- The wall of an upright vessel in which oil mist is taken out of compressed helium.
- Datum: the upper end and the axis. A filter element 38 mm in diameter hangs on the axis and reaches 153 mm down. Gas leaves it outward and rises round it to the outlets.
- At least 35 mm of free depth is needed under the element for collected oil. The lower closure takes up 12 mm inside the shell, at a boss 22 mm in diameter on the axis.
- Both closures will be made to suit this part and joined to it for good.
- A neighbouring vessel limits the outside diameter to 62 mm.
- Gas flow about 220 cm³/s at pressure. Maximum pressure 2.4 MPa, with a factor of three on yield.
- 300 a year; helium and compressor oil inside, room air outside.

A pressure wall with no ports is simply a tube, so I look for a stock size. Drawn steel tube of 55 × 2.5 mm fits under the 62 mm limit and leaves a 6 mm gap round the element. The gas rises there at about 220 cm³/s over 829 mm², or 0.27 m/s, slow enough for oil drops to fall.

The hoop stress is 2.4 × 52.5/(2 × 2.5) = 25 MPa. S235 yields at 235, so the factor is above nine. Pressure alone would allow under 1 mm, but a thin wall is easily burnt through when the closures are welded on.

Length follows from the element: 153 mm for it, 35 mm of free depth for oil and 12 mm for the closure make 200 mm, with nothing to spare. The tube is sawn square and has no other machining. Drawn tube has a true enough bore for the closures to centre in it. It is painted outside only, since paint inside would shed into the gas.

CAD program (OpenSCAD, mm):

```openscad
// Separator shell. z = 0 is its lower end; the datum, the upper end, is at z = SHELL_L.

$fn = 192;

SEPARATOR_D = 55;
SHELL_WALL = 2.5;
SHELL_L = 200;

eps = 0.01;

bore = SEPARATOR_D - 2 * SHELL_WALL;

difference() {
    cylinder(d = SEPARATOR_D, h = SHELL_L);
    translate([0, 0, -eps])
        cylinder(d = bore, h = SHELL_L + 2 * eps);
}
```
